In a row of number rollers, this small wheel moves the next roller on by one digit for each full turn of the one before, and locks it in between. Zero is the first drum's end face, positive toward the next drum.

- Axle: 1.5 mm, fixed, 8.4 mm from the rollers' axis.
- First roller: rim of 6.4 mm radius from −0.9 to 0, with an 18 degree gap; there, two teeth of a 20-tooth pitch, module 0.6, reach from −0.9 to 0.9.
- Next roller: 20 teeth, module 0.6, profile shift −0.2, from 1.1 to 2.2, where its 6.4 mm drum begins.
- Walls beside the pinion at −1.1 and 2.5.
- Rollers are acetal; no lubricant, dry air.
- Four per meter: 80,000 a year.

PA6 runs well against acetal without grease, and the wheel is simple to mould.

Eight teeth of module 0.6 fit the 8.4 mm centres: 0.6 × (20 + 8) / 2. The first roller's two teeth turn the pinion a quarter turn, which moves the next roller 2 of its 20 teeth, one digit.

All eight teeth stand over a length of 1.9 mm, between the two drums with 0.15 mm at each side. Only every other tooth continues another 0.85 mm, over the first drum's rim. At rest two of these long teeth straddle the rim, less than 0.1 mm off it, and the pinion cannot turn. A tooth between them would reach 1 mm into the rim, so it is left out there.

The 1.7 mm bore runs freely and leaves 0.9 mm under the teeth.

CAD program (FreeCAD, mm):

```python
"""Carry pinion. z runs toward the next drum; z = 0, where the full row of teeth begins, lies 0.15 mm past the first drum's end face."""

from math import acos, cos, degrees, pi, radians, sin, tan
import FreeCAD as App
import Part
from FreeCAD import Vector

PLAY = 0.2
ROLLER_PITCH = 5.2
COUNT_MODULE = 0.6
COUNT_SHIFT = 0.2
CARRY_TEETH = 8
COUNT_FORM = (0.9, 1.25, 0.08)
DRUM_W = 3
LOCK_W = 0.9
CARRY_AXLE = (1.5, 33.5)


def polar(radius, angle):
    return radius * cos(radians(angle)), radius * sin(radians(angle))


def teeth(count, z0, z1, module, shift, form, only=None):
    """Involute teeth of 20 degrees on their root circle, the first along +x; form: addendum and dedendum in modules, and thinning; only: the teeth that stand."""
    addendum, dedendum, thinning = form
    pitch, involute = module * count / 2, lambda angle: tan(angle) - angle
    base, root, tip = pitch * cos(radians(20)), pitch + module * (shift - dedendum), pitch + module * (shift + addendum)
    half = (pi / 2 + 2 * shift * tan(radians(20)) - thinning / module) / count + involute(radians(20))
    start = max(base, root + 0.1)
    flank = [(r, degrees(half - involute(acos(min(base / r, 1))))) for r in (root - 0.2, start, (start + tip) / 2, tip)]
    up, down = ([Vector(*polar(r, side * a), z0) for r, a in flank] for side in (-1, 1))
    outline = [
        Part.LineSegment(up[0], up[1]),
        Part.Arc(up[1], up[2], up[3]),
        Part.LineSegment(up[3], down[3]),
        Part.Arc(down[3], down[2], down[1]),
        Part.LineSegment(down[1], down[0]),
        Part.LineSegment(down[0], up[0]),
    ]
    tooth = Part.Face(Part.Wire([g.toShape() for g in outline])).extrude(Vector(0, 0, z1 - z0))
    standing = only or range(count)
    axis = Vector(0, 0, 1)
    # the seam of the root cylinder lies under the last tooth
    gear = Part.makeCylinder(root, z1 - z0, Vector(0, 0, z0)).rotated(Vector(), axis, 360 * standing[-1] / count)
    return gear.multiFuse([tooth.rotated(Vector(), axis, 360 * k / count) for k in standing])


pinion = (
    teeth(CARRY_TEETH, 0, ROLLER_PITCH - DRUM_W - 0.3, COUNT_MODULE, COUNT_SHIFT, COUNT_FORM)
    .fuse(teeth(CARRY_TEETH, 0.05 - LOCK_W, 0, COUNT_MODULE, COUNT_SHIFT, COUNT_FORM, only=range(1, CARRY_TEETH, 2)))
    .removeSplitter()
    .cut(Part.makeCylinder((CARRY_AXLE[0] + PLAY) / 2, 5, Vector(0, 0, -2)))
)

result = pinion
Part.show(result)
```
